Inside the tilting cheek of a robot's wrist, two short 12 mm shafts each run in a pair of 12 × 28 × 8 ball bearings, and this sleeve, 2,000 a year, holds one such pair. Along the shaft from the crossing point of its bevel gears, the bearings lie at 30 to 38 and 60 to 68 mm, the cheek has a 45 mm bore up to its face at 64 mm with two M4 threads 29 mm either side of the axis, and a 48 mm gear turns from 69 mm on. In one of the two places the sleeve's outside also carries a 45 × 58 × 7 bearing at 37 to 44 mm and a lip seal at 45 to 52 mm, while square to the line of threads a 35 mm flange on the same face stands 43 mm away; gear forces reach 600 N, and all runs in grease. The cheek's face is the floor of a pocket, whose wall stands 35 mm from the axis along the line of threads and 26 mm on the side away from that flange; its corners have a radius of 18 mm.

Both bearing seats must share one axis, so they belong in one turned piece that is fitted with its shaft already in it. I take C45 bar: the lip seal and the outer bearing need a ground steel surface, and the 45 mm outside is ground for them. Both places get the same piece, though only one uses that surface.

The sleeve runs from 30 to 68 mm. Between the two 28 mm seats the bore narrows to 24 mm, which gives each outer ring a shoulder.

A flange, 66 mm across and 4 mm thick, lies on the cheek's face and takes the two M4 screws. Left round, it would hit the neighbouring flange, since 33 + 17.5 is more than 43 mm. Two flats, 50 mm apart, bring its edge to 25 mm and leave 0.5 mm between them. The gear turns 1 mm beyond its end.

The pocket's rounded corners limit the flange's diameter. At 68 mm across, the two corners between flat and round on the side away from the neighbour would reach 0.04 mm into them; 66 mm leaves 0.4 mm there and still carries the screws' 7 mm heads.

The model, in build123d:

```python
"""Cartridge."""

import math
from typing import NamedTuple
from build123d import *

class Holes(NamedTuple):
    """Equal holes that open toward side in the face at level. thread: tapped so deep. sink: a counterbore's diameter and depth. countersink: its diameter."""
    side: str
    level: float
    at: list
    d: float
    depth: float
    thread: float = 0
    sink: tuple = ()
    reamed: bool = False
    countersink: float = 0


class Seat(NamedTuple):
    """A machined bore or round face, from level down to depth. cored: what is open already. lead: its lead-in chamfer."""
    side: str
    level: float
    at: tuple
    d: float
    depth: float
    cored: float = 0
    lead: float = 0


class Ramp(NamedTuple):
    """The 30 degree lead-in over which an O-ring enters a bore of diameter d."""
    side: str
    level: float
    at: tuple
    d: float
    length: float = 2


class Flat(NamedTuple):
    """A machined face at level. rim: only so wide a border of its outline is metal."""
    side: str
    level: float
    corners: list
    rim: float = 0


class Groove(NamedTuple):
    """An O-ring's groove in the face at level: round, of mean diameter d about at, or along the outline at."""
    side: str
    level: float
    at: tuple
    d: float = 0


class Turned(NamedTuple):
    """Half section along Z: (diameter, z) outside and inside. grooves: (diameter, from, to). edge: the chamfer at its ends. collar: the diameter that isn't ground."""
    outside: list
    inside: list = []
    grooves: list = []
    edge: float = 0.5
    collar: float = 0


def polar(r, angle, centre=(0, 0)):
    return centre[0] + r * math.cos(math.radians(angle)), centre[1] + r * math.sin(math.radians(angle))


def rectangle(u0, u1, v0, v1, r=0):
    return [(u0, v0, r), (u1, v0, r), (u1, v1, r), (u0, v1, r)]


CENTRE = (0, 0)
STOCK = 3  # left on castings for machining
SEATED = 0.01
GROOVE_WIDE = 3
GROOVE_DEEP = 1.6
RAMP_SLOPE = math.tan(math.radians(30))
G18, G14 = 9.73, 13.16  # ISO 228 pipe threads
PITCH = {3: 0.5, 4: 0.7, 5: 0.8, 6: 1, 8: 1.25, 10: 1.5, 12: 1.75, 16: 2, 20: 2.5, G18: 0.907, G14: 1.337}
CLEAR = {3: 3.4, 4: 4.5, 5: 5.5, 6: 6.6, 8: 9, 10: 11, 12: 13.5, 16: 17.5, 20: 22}


def clear(side, level, at, size, depth, sink=()):
    return Holes(side, level, at, CLEAR[size], depth, sink=sink)


HEAD_RIGHT = -52
CHEEK_FLOOR = HEAD_RIGHT - 12
CARTRIDGE_D, CARTRIDGE_SCREWS = 45, [(0, -29), (0, 29)]
CARTRIDGE_END = 4 - CHEEK_FLOOR
CARTRIDGE = Turned([(CARTRIDGE_D + SEATED, 30), (CARTRIDGE_D + SEATED, -CHEEK_FLOOR), (66, -CHEEK_FLOOR), (66, CARTRIDGE_END)],  # ground to k5, for the cheek's bearing and lip seal
                   [(28 - SEATED, 30), (28 - SEATED, 38), (24, 38), (24, CARTRIDGE_END - 8), (28 - SEATED, CARTRIDGE_END - 8), (28 - SEATED, CARTRIDGE_END)], collar=66)  # the flange clears the pocket's rounded corners by 0.4
CARTRIDGE_FLATS, CARTRIDGE_HOLES = 50, clear("+Z", CARTRIDGE_END, CARTRIDGE_SCREWS, 4, 4)


def spot(axis, level, u, v):
    return Vector({"X": (level, u, v), "Y": (u, level, v), "Z": (u, v, level)}[axis[-1]])


def sense(side):
    return -1 if side[0] == "-" else 1


def way(side):
    return spot(side, sense(side), 0, 0)


def on(side, level, at=CENTRE, turn=0):
    """The place in the face at level whose Z looks toward side, and whose X is turned from u toward v."""
    return Plane(spot(side, level, *at), x_dir=spot(side, 0, *polar(1, turn)), z_dir=way(side)).location


def around(corners):
    """Each corner with its radius, and the ways to its two neighbours."""
    points = [Vector(*c[:2]) for c in corners]
    for k, (c, p) in enumerate(zip(corners, points)):
        yield p, c[2] if len(c) > 2 else 0, (points[k - 1] - p).normalized(), (points[(k + 1) % len(points)] - p).normalized()


def grown(corners, by, least=2):
    """The outline moved outward; its corners stay concentric."""
    turn = math.copysign(1, sum(a[0] * b[1] - a[1] * b[0] for a, b in zip(corners, [*corners[1:], corners[0]])))
    result = []
    for p, r, back, ahead in around(corners):
        bend = ahead.cross(back).Z * turn
        q = p - (back + ahead) * (by / bend)
        result.append((q.X, q.Y, r and max(r + by * math.copysign(1, bend), least)))
    return result


def rounded(corners):
    """Each corner as one point, or as the start, middle and end of its arc."""
    for p, r, back, ahead in around(corners):
        half = math.radians(back.get_angle(ahead)) / 2
        yield [p + back * (r / math.tan(half)), p + (back + ahead).normalized() * (r / math.sin(half) - r), p + ahead * (r / math.tan(half))] if r else [p]


def figure(corners, place):
    arcs = [[place(p.X, p.Y) for p in arc] for arc in rounded(corners)]
    edges = []
    for arc, following in zip(arcs, arcs[1:] + arcs[:1]):
        if len(arc) == 3:
            edges.append(Edge.make_three_point_arc(*arc))
        edges.append(Edge.make_line(arc[-1], following[0]))
    return Face(Wire(edges))


def sketch(axis, level, corners):
    return figure(corners, lambda u, v: spot(axis, level, u, v))


def pad(axis, corners, start, end, draft=0, mode=Mode.ADD):
    """Extrudes an outline from start to end; with draft it narrows toward the end."""
    if draft:
        far = grown(corners, -abs(end - start) * math.tan(math.radians(draft)))
        loft([sketch(axis, start, corners), sketch(axis, end, far)], ruled=True, mode=mode)
    else:
        extrude(sketch(axis, start, corners), abs(end - start), dir=spot(axis, end - start, 0, 0).normalized(), mode=mode)


def spin(axis, at, profile, mode=Mode.ADD):
    """Revolves a profile of (radius, level) about the axis through at."""
    revolve(figure(profile, lambda r, level: spot(axis, level, at[0] + r, at[1])), Axis(spot(axis, 0, *at), spot(axis, 1, 0, 0)), mode=mode)


def bush(bore, d, start, end, mode=Mode.ADD):
    spin("Z", CENTRE, rectangle(bore / 2, d / 2, start, end), mode)


def tap_drill(size):
    core = size - PITCH[size]
    return round(core + 0.001, 1) if core < 13 else round(2 * core) / 2


def revolved(profile):
    with BuildPart() as tool:
        spin("Z", CENTRE, profile)
    return tool.part


def machine(*cuts, frames=(Location(),)):
    """Takes holes, seats, flats and grooves out of the piece that is being built; frames: the places of holes in slanted walls."""
    for cut in cuts:
        if isinstance(cut, Flat):
            pad(cut.side, cut.corners, cut.level, cut.level + sense(cut.side) * (STOCK + 1), mode=Mode.SUBTRACT)
            continue
        r = cut.d / 2
        if isinstance(cut, Groove):
            floor, half = cut.level - sense(cut.side) * GROOVE_DEEP, GROOVE_WIDE / 2
            if r:
                spin(cut.side, cut.at, rectangle(r - half, r + half, floor, cut.level), Mode.SUBTRACT)
            else:
                extrude(sketch(cut.side, floor, grown(cut.at, half)) - sketch(cut.side, floor, grown(cut.at, -half)), GROOVE_DEEP, dir=way(cut.side), mode=Mode.SUBTRACT)
            continue
        if isinstance(cut, Ramp):
            profile = [(0, -cut.length - 1), (r - RAMP_SLOPE, -cut.length - 1), (r + (cut.length + 1) * RAMP_SLOPE, 1), (0, 1)]
        elif isinstance(cut, Seat):
            mouth = [(r, -cut.lead), (r + cut.lead, 0)] if cut.lead else []
            profile = [(0, -cut.depth), (r, -cut.depth), *mouth, (r + cut.lead, STOCK + 1), (0, STOCK + 1)]
        else:
            core = tap_drill(cut.d) / 2 if 0 < cut.thread < cut.depth else r
            thread = [(core, -cut.thread), (r, -cut.thread)] if core < r else []
            mouth = [(r, -cut.sink[1]), (cut.sink[0] / 2, -cut.sink[1]), (cut.sink[0] / 2, 0.5)] if cut.sink else [(r, 0.5)]
            if cut.countersink:
                mouth = [(r, r - cut.countersink / 2), (cut.countersink / 2, 0), (cut.countersink / 2, 0.5)]
            profile = [(0, -cut.depth), (core, -cut.depth), *thread, *mouth, (0, 0.5)]
        tool = revolved(profile)
        with Locations(*[frame * on(cut.side, cut.level, at) for frame in frames for at in (cut.at if isinstance(cut, Holes) else [cut.at])]):
            add(tool, mode=Mode.SUBTRACT)


def half_section(shape):
    """The outside and the inside of a turned shape as (radius, z), with their ends chamfered."""
    def chamfered(points, inward):
        (d0, z0), (d1, z1), c = points[0], points[-1], shape.edge
        return [(d0 / 2 - inward * c, z0), (d0 / 2, z0 + c), *[(d / 2, z) for d, z in points[1:-1]], (d1 / 2, z1 - c), (d1 / 2 - inward * c, z1)]
    return chamfered(shape.outside, 1), chamfered(shape.inside, -1) if shape.inside else [(0, shape.outside[0][1]), (0, shape.outside[-1][1])]


def turn(shape):
    outside, inside = half_section(shape)
    spin("Z", CENTRE, outside + inside[::-1])
    for d, start, end in shape.grooves:
        bush(d, 2 * d, start, end, Mode.SUBTRACT)


with BuildPart() as cartridge:
    turn(CARTRIDGE)
    Box(CARTRIDGE_FLATS, 80, 200, mode=Mode.INTERSECT)
    machine(CARTRIDGE_HOLES)

result = cartridge.part
```
